- Back half of a camera's 55 mm ball head; 200,000 a year. Datum: ball centre, y back, z up.
- Front half: lip of 26.2 mm radius to y 3. Two 4 mm posts end at y −4.5, (x, z) = (−12.6, 17.3) and (16.4, −13.8), cored for 2 x 8 screws driven from behind.
- Joint seat: neck of 13.6 mm radius, with a flange of 14.9 mm radius from z −20.1 to −21.4. The head ends at z −23.2.
- Port board: 1 mm thick, 45.2 mm wide, underside at z −10, held by its side edges.
- Ports: micro-USB, 8 x 3 mm, at z −7.75; microSD, 11 x 0.8 mm, at z −11.05, ending at y 23; reset switch at x 7.6, z −8.3, for a pin only.
- Speaker: 20 x 4 mm, at z 9.5, facing back, rim at y 15.
- 2 W of heat to shed.
- Heat spreader, inside: two 10 mm thermal pads press on the shell's bare inner wall at z 0, (x, y) = (±19.1, 17.2).
- No tools with side actions.

Ports, wells, grille and vents face back, so one straight pull along y can form them. The shell is white ABS with a 1.8 mm wall.

The ports need a flat face. A panel of 20 x 14 mm is sunk to y 23.15, so the card ends 0.15 mm inside it, and a notch lets a fingernail push the card. The panel's wall is 0.9 mm thick. The USB opening is 8.6 x 3.6 mm, and the reset hole only 1.2 mm.

Two wells run forward to the posts. Each nose fits round its post with 0.1 mm of play, which lines up the halves, and a 1.5 mm floor takes the screw's head.

Two pairs of rails hold the port board with about 0.1 mm of play above and below. Their funnel mouths find it as the shell closes. The speaker is bonded to a ring between three centring fingers, behind 19 holes of 1.5 mm.

Slots under the panel let air in, and slots round the speaker let it out. A groove catches half of the seat's flange.

The model, in build123d:

```python
"""Rear head shell."""

from math import radians, sqrt, tan
from build123d import *

HEAD_R = 27.5
RIM_DROP = 23.2  # from the head's centre down to its rim
WALL = 1.8
DRAFT = 0.75
SEAM = 0.2  # the gap that shows between two half shells
PLAY = 0.1  # a side, between mouldings that locate each other; also the thickness of a bond
LIP_H = 3
HEAD_LIP_R = 26.2
CASE_SCREWS = [(-12.6, 17.3), (16.4, -13.8)]  # across the head from each other, clear of speaker and ports
CASE_JOINT, SPIGOT = 4.5, 1  # the front shell's posts end this far ahead of the centre, so deep in the noses of the rear shell's wells
WELL_D, WELL_WALL, WELL_FLOOR = 4.2, 1, 1.5
BOARD_SCREW = (2, 8)
CASE_SCREW = BOARD_SCREW
PILOT = 0.8
HOLE_PLAY = 0.3
POST_WALL = 1.2
RIB_T = 1
PORT_DROP = 10
PORT_T = 1
RAIL_X, RAIL_START, RAIL_T, RAIL_PLAY, RAIL_LEAD, RAIL_FLARE = 20, 3.4, 1.2, 0.15, 2, 0.7
USB_W = 7.5
USB_H = 2.5
USB_FLARE = 0.25
CARD_W = 11
CARD_T = 0.8
CARD_RISE = 1.05
BUTTON_RISE = 0.7
SWITCH_AT = (7.6, 19.2, 0, "top")
PANEL_FACE, PANEL_T, PANEL_W, PANEL_H, PANEL_DROP = 23.15, 0.9, 20, 14, 10.2
PORT_PLAY, RESET_HOLE_D, NAIL_W, NAIL_H = 0.3, 1.2, 8, 2.6
SPEAKER_RISE, SPEAKER_SEAT, SPEAKER_RING_D = 9.5, 15, 19.8
GRILLE_D, GRILLE_PITCH = 1.5, 3
VENT_W, VENT_L, INLET_R, OUTLET_R = 1.4, 2.5, 16.7, 12  # slots on one arc under the panel, and on another round the speaker
INLETS, OUTLETS = range(220, 321, 10), [*range(-18, 7, 12), *range(54, 127, 12), *range(174, 199, 12)]  # degrees
SPEAKER_D = 20
SEAT_R = 13.6
FLANGE_R, FLANGE_TOP, FLANGE_BOTTOM, FLANGE_SLOPE = 14.9, 20.1, 21.4, 0.1
INNER_R = HEAD_R - WALL
DOWN = (Align.CENTER, Align.CENTER, Align.MAX)


def ahead(distance):
    """The upright plane that far in front of the head's centre; it faces forward."""
    return Plane.XZ.offset(distance)


def leg(radius, other):
    """On a circle of that radius, the coordinate that goes with the other."""
    return sqrt(radius**2 - other**2)


def slope(length, angle=DRAFT):
    return length * tan(radians(angle))


def ball(radius, forward=0):
    """A ball whose poles lie on the lens axis."""
    with BuildPart(mode=Mode.PRIVATE) as part:
        with BuildSketch(Plane.YZ):
            with Locations((-forward, 0)):
                Circle(radius)
            split(bisect_by=Plane.XZ)
        revolve(axis=Axis.Y)
    return part.part


def turned(points, arc=360):
    """A body of revolution about z, through (radius, z) points."""
    with BuildPart(mode=Mode.PRIVATE) as part:
        with BuildSketch(Plane.XZ):
            Polygon(*points, align=None)
        revolve(axis=Axis.Z, revolution_arc=arc)
    return part.part


def drafted(outline, depth, angle=DRAFT):
    """A post or rib from the outline of its free end to its root, that far along the outline's normal; it grows by the draft."""
    solids = []
    for face in outline.faces():
        end = Plane(face.center(), z_dir=face.normal_at() * (1 if depth > 0 else -1))
        with BuildPart(mode=Mode.PRIVATE) as rib:
            extrude(face, amount=abs(depth), dir=end.z_dir)
            draft(rib.faces().filter_by(lambda f: abs(f.normal_at().dot(end.z_dir)) < 0.5), end, -angle)
        solids.append(rib.part)
    return solids


def post_d(screw):
    return PILOT * screw[0] + 2 * POST_WALL


def seat_shelf():
    """The thickening round the head's opening, in which the seat's flange is caught."""
    return turned([(SEAT_R - 1, -22), (FLANGE_R + 0.9, -22), (19.9, -18.3), (SEAT_R - 1, -19)])


def seat_room():
    """The head's opening, with the groove for the seat's flange."""
    r, flange = SEAT_R + PLAY, FLANGE_R + PLAY
    return turned([(0, -30), (r, -30), (r, -FLANGE_BOTTOM - PLAY), (flange, -FLANGE_BOTTOM - PLAY + FLANGE_SLOPE),
                   (flange, -FLANGE_TOP + PLAY - FLANGE_SLOPE), (r, -FLANGE_TOP + PLAY), (r, -18), (0, -18)])


def rim_cut():
    """What is cut off the underside of the head; the rim is a shallow cone, for draft."""
    rim_r = leg(HEAD_R, RIM_DROP)
    return turned([(0, -30), (2 * rim_r, -30), (2 * rim_r, slope(rim_r, 6) - RIM_DROP), (0, -slope(rim_r, 6) - RIM_DROP)])


def facing_back(spots, distance):
    """Places in a head shell, that far ahead of its centre, whose z points back."""
    return [Location((x, -distance, z), (-90, 0, 0)) for x, z in spots]


def ribs_from(spots, distance):
    """The outlines of ribs that run outward from these spots to the wall."""
    with BuildSketch(ahead(distance), mode=Mode.PRIVATE) as outline:
        for x, z in spots:
            with Locations(Location((x, z), -Vector(1, 0).get_signed_angle(Vector(x, z)))):
                Rectangle(6, RIB_T, align=(Align.MIN, Align.CENTER))
    return outline.sketch


def port_panel(grown=0):
    """The sunk panel round the USB socket, the card slot and the reset hole; it runs out below, where a fingertip comes in. Grown, the wall behind it."""
    with BuildPart(mode=Mode.PRIVATE) as panel:
        with BuildSketch(ahead(grown - PANEL_FACE), mode=Mode.PRIVATE) as end:
            with Locations((0, -PANEL_DROP)):
                RectangleRounded(PANEL_W + 2 * grown, PANEL_H + 2 * grown, 2 + grown)
        add(drafted(end.sketch, -6, 3))
    return panel.part


def well_bore():
    """The room for a case screw's head and its driver, from the well's floor back."""
    return turned([(0, 0), (WELL_D / 2, 0), (WELL_D / 2 + slope(HEAD_R, 0.5), HEAD_R), (0, HEAD_R)])


def rails():
    """Two pairs of rails for the port board; each pair opens as a funnel."""
    middle, gap, length = PORT_T / 2 - PORT_DROP, PORT_T / 2 + RAIL_PLAY, 14
    with BuildPart(mode=Mode.PRIVATE) as four:
        with BuildSketch(ahead(-RAIL_START), mode=Mode.PRIVATE) as end:
            with Locations((0, middle)), GridLocations(2 * RAIL_X + 8, 2 * gap + RAIL_T, 2, 2):
                Rectangle(8, RAIL_T)
        add(drafted(end.sketch, -length, 0.5))
        with BuildSketch(Plane.YZ):
            with Locations((RAIL_START, middle)):
                Polygon((0, -gap - RAIL_FLARE), (RAIL_LEAD, 0.05 - gap), (RAIL_LEAD, gap - 0.05), (0, gap + RAIL_FLARE), align=None)
        extrude(amount=2 * HEAD_R, both=True, mode=Mode.SUBTRACT)
    return four.part


rebate, well, post = HEAD_LIP_R + PLAY, WELL_D / 2 + WELL_WALL, post_d(CASE_SCREW) / 2
with BuildPart() as inside:
    add(port_panel(PANEL_T))
    with BuildSketch(ahead(-SPEAKER_SEAT), mode=Mode.PRIVATE) as end:  # ring for the speaker's rim
        with Locations((0, SPEAKER_RISE)):
            Circle(SPEAKER_RING_D / 2)
            Circle(SPEAKER_RING_D / 2 - POST_WALL, mode=Mode.SUBTRACT)
    add(drafted(end.sketch, -15))
    with BuildSketch(ahead(2 - SPEAKER_SEAT), mode=Mode.PRIVATE) as end:  # three fingers centre the speaker
        with Locations((0, SPEAKER_RISE)), PolarLocations(SPEAKER_D / 2 + PLAY, 3, 30):
            Rectangle(2, POST_WALL, align=(Align.MIN, Align.CENTER))
    add(drafted(end.sketch, -16))
    with BuildSketch(ahead(-SPEAKER_SEAT), mode=Mode.PRIVATE) as end:
        with Locations((0, SPEAKER_RISE)), PolarLocations(SPEAKER_D / 2, 3, 30):
            Rectangle(1.2, RIB_T)
    add(drafted(end.sketch, -14))
    add(rails())
    with Locations(*facing_back(CASE_SCREWS, CASE_JOINT)):  # wells for the case screws
        add(turned([(0, -SPIGOT), (well - 0.3, -SPIGOT), (well, 0.5 - SPIGOT), (well + slope(HEAD_R, 0.5), HEAD_R), (0, HEAD_R)]))
    add(drafted(ribs_from(CASE_SCREWS, -RAIL_START), -8))
    add(ball(INNER_R + 0.9), mode=Mode.INTERSECT)
with BuildPart() as shell:
    with BuildSketch(Plane.XY.rotated((0, 90, 0))):
        with BuildLine():
            RadiusArc((leg(HEAD_R, SEAM), SEAM), (0, HEAD_R), -HEAD_R)
            Line((0, HEAD_R), (0, INNER_R))
            RadiusArc((0, INNER_R), (leg(INNER_R, LIP_H), LIP_H), INNER_R)
            Polyline((leg(INNER_R, LIP_H), LIP_H), (rebate - slope(LIP_H), LIP_H), (rebate, SEAM + 0.3), (rebate + 0.25, SEAM), (leg(HEAD_R, SEAM), SEAM))
        make_face()
    revolve(axis=Axis.Y)
    add(seat_shelf().split(ahead(-SEAM), keep=Keep.BOTTOM))
    add(inside.part)
    add(rim_cut(), mode=Mode.SUBTRACT)
    add(seat_room(), mode=Mode.SUBTRACT)
    add(port_panel(), mode=Mode.SUBTRACT)
    with Locations(*facing_back(CASE_SCREWS, CASE_JOINT - WELL_FLOOR)):
        add(well_bore(), mode=Mode.SUBTRACT)
        Cylinder((CASE_SCREW[0] + HOLE_PLAY) / 2, 4 * WELL_FLOOR, mode=Mode.SUBTRACT)
    with Locations(*facing_back(CASE_SCREWS, CASE_JOINT)):  # each nose centres on its post, which clocks the halves
        Cone(post + PLAY + 0.2, post + PLAY, SPIGOT, align=DOWN, mode=Mode.SUBTRACT)
    with BuildSketch(ahead(PANEL_T + 1 - PANEL_FACE)):  # USB mouth, card slot, reset hole
        with Locations((0, PORT_T + USB_H / 2 - PORT_DROP)):
            RectangleRounded(USB_W + 2 * (USB_FLARE + PORT_PLAY), USB_H + 2 * (USB_FLARE + PORT_PLAY), 0.5)
        with Locations((0, -PORT_DROP - CARD_RISE)):
            RectangleRounded(CARD_W + 2 * PORT_PLAY + 0.2, CARD_T + 2 * PORT_PLAY, 0.3)
            RectangleRounded(NAIL_W, NAIL_H, 1.2, align=(Align.CENTER, Align.MAX))  # lets a fingernail push the card past its latch
        with Locations((SWITCH_AT[0], PORT_T + BUTTON_RISE - PORT_DROP)):  # only a pin reaches the switch
            Circle(RESET_HOLE_D / 2)
    extrude(amount=-PANEL_T - 2, mode=Mode.SUBTRACT)
    with BuildSketch(ahead(-SPEAKER_SEAT)):  # speaker grille
        with Locations((0, SPEAKER_RISE)):
            Circle(GRILLE_D / 2)
            with PolarLocations(GRILLE_PITCH, 6):
                Circle(GRILLE_D / 2)
            with PolarLocations(2 * GRILLE_PITCH, 12):
                Circle(GRILLE_D / 2)
    extrude(amount=-16, mode=Mode.SUBTRACT)
    with BuildSketch(ahead(-INNER_R), mode=Mode.PRIVATE) as vents:  # air comes in below, rises past the spreader and leaves above
        for rise, radius, angles in ((0, INLET_R, INLETS), (SPEAKER_RISE, OUTLET_R, OUTLETS)):
            with Locations(*[Location((0, rise), angle) * Pos(radius, 0) for angle in angles]):
                SlotOverall(VENT_L, VENT_W)
    add(drafted(vents.sketch, 15, 0.5), mode=Mode.SUBTRACT)

result = shell.part
```
